Background: a hollow motor drives a hollow reducer in a robot's forearm roll joint through a floating acetal disc. This part is the motor's half of that coupling; cables pass through its middle.

Distances run from the motor's flange face.
- Shaft: 26 mm across, shoulder at 5 mm, end at 18 mm, with a flat 0.5 mm deep along one side.
- Disc: 48 mm across, from 14 to 18 mm. Two opposite notches face this part, 8.02 mm wide and open at the rim, with their floors 16.5 mm from the axis.
- The disc needs 0.5 mm of end play on this side, and slides up to 0.3 mm sideways.
- This part goes in through a fixed 50 mm bore, which runs from 0 to 12 mm, and turns in it; the disc turns beyond it.
- Torque up to 1.7 N m, reversing, at 3,000 rpm.
- It must come off the shaft without a puller. 300 a year.

With only 8.5 mm between the shaft's shoulder and the disc's play, I choose a flat clamp ring, 48 mm across, turned from 6061-T6 and then milled. It leaves 1 mm to the fixed bore.

Two dogs, 8 mm wide and 4 mm high, stand at the rim. At 1.7 N m each pushes with 1.7 / 0.043 = 40 N. On 5 × 3 mm of flank that is 2.6 MPa, light for acetal. Their tips have a lead-in, so the disc finds them blind.

A 2 mm slit and an M3 screw across it close the bore on the shaft. With 2.5 kN and a friction of 0.12 the grip is about 2 × 0.12 × 2,500 × 0.013 = 7.8 N m, less what bending the ring takes. Opposite the slit, an M3 set screw bears on the shaft's flat and stops any creep. Loosen both and the hub slides off.

The part in FreeCAD (millimetres):

```python
"""Motor hub. The motor's half; its dogs lie along x. It is clamped against the shaft's shoulder, and a set screw bears on the shaft's flat. The shaft's axis is y, and the motor's flange face lies at y = 56."""

import FreeCAD as App
import Part
from FreeCAD import Vector

LEAD_IN = 0.5
CLEAR = {3: 3.4, 4: 4.5, 5: 5.5, 6: 6.6, 8: 9, 10: 11, 12: 14}
COUNTERBORE = {3: 6, 4: 8, 5: 10, 6: 11, 8: 14, 10: 18}

J4_SERVO_SHAFT = 26
SERVO_PILOT = 3
J4_FACE = 56
COUPLING_D = 48
MOTOR_HUB_Y = (J4_FACE + SERVO_PILOT + 2, 69.5)
DOG_W = 8
DOG_H = 4
DOG_BORE = 38
HUB_SLIT = 2
MOTOR_HUB_MIDDLE = sum(MOTOR_HUB_Y) / 2
HUB_SCREW_M = 3
HUB_SCREW_SEAT = 6
HUB_SCREW_Z = 18.5
SET_SCREW_M = 3


def outline(points):
    """A closed face through points."""
    return Part.Face(Part.makePolygon(points + points[:1]))


def turned(profile):
    """A profile of (radius, place along the axis) revolved about y."""
    face = outline([Vector(0, y, radius) for radius, y in profile])
    return face.revolve(Vector(0, 0, 0), Vector(0, 1, 0), 360)


def dog_section(face, tip):
    """Across a pair of the coupling's dogs, with a lead-in at their tips."""
    half = [(DOG_W / 2, face), (DOG_W / 2, tip - LEAD_IN), (DOG_W / 2 - LEAD_IN, tip)]
    return half + [(-u, y) for u, y in half[::-1]]


(back, front), r = MOTOR_HUB_Y, COUPLING_D / 2
tip = front + DOG_H
bore = J4_SERVO_SHAFT / 2

# The body, its bore with a lead-in at its mouth
hub = turned([(bore + LEAD_IN, back), (r, back), (r, front), (bore, front), (bore, back + LEAD_IN)])
slit = Part.makeBox(HUB_SLIT, front - back, r + 1, Vector(-HUB_SLIT / 2, back, 0))
hub = hub.cut(slit)

# The dogs
bar = outline([Vector(-r - 1, y, z) for z, y in dog_section(front, tip)]).extrude(Vector(2 * r + 2, 0, 0))
ring = turned([(DOG_BORE / 2, front), (r, front), (r, tip), (DOG_BORE / 2, tip)])
hub = hub.fuse(bar.common(ring)).removeSplitter()

# The clamping screw: clearance hole, counterbore and thread
along_x = Vector(1, 0, 0)
middle = Vector(0, MOTOR_HUB_MIDDLE, HUB_SCREW_Z)
head = Vector(HUB_SCREW_SEAT, MOTOR_HUB_MIDDLE, HUB_SCREW_Z)
hub = hub.cut(Part.makeCylinder(CLEAR[HUB_SCREW_M] / 2, HUB_SCREW_SEAT, middle, along_x))
hub = hub.cut(Part.makeCylinder(COUNTERBORE[HUB_SCREW_M] / 2, r - HUB_SCREW_SEAT, head, along_x))
hub = hub.cut(Part.makeCylinder(HUB_SCREW_M / 2, r, middle, -along_x))

# The set screw
hub = hub.cut(Part.makeCylinder(SET_SCREW_M / 2, r + 1, Vector(0, MOTOR_HUB_MIDDLE, 0), Vector(0, 0, -1)))

result = hub.removeSplitter()
Part.show(result)
```
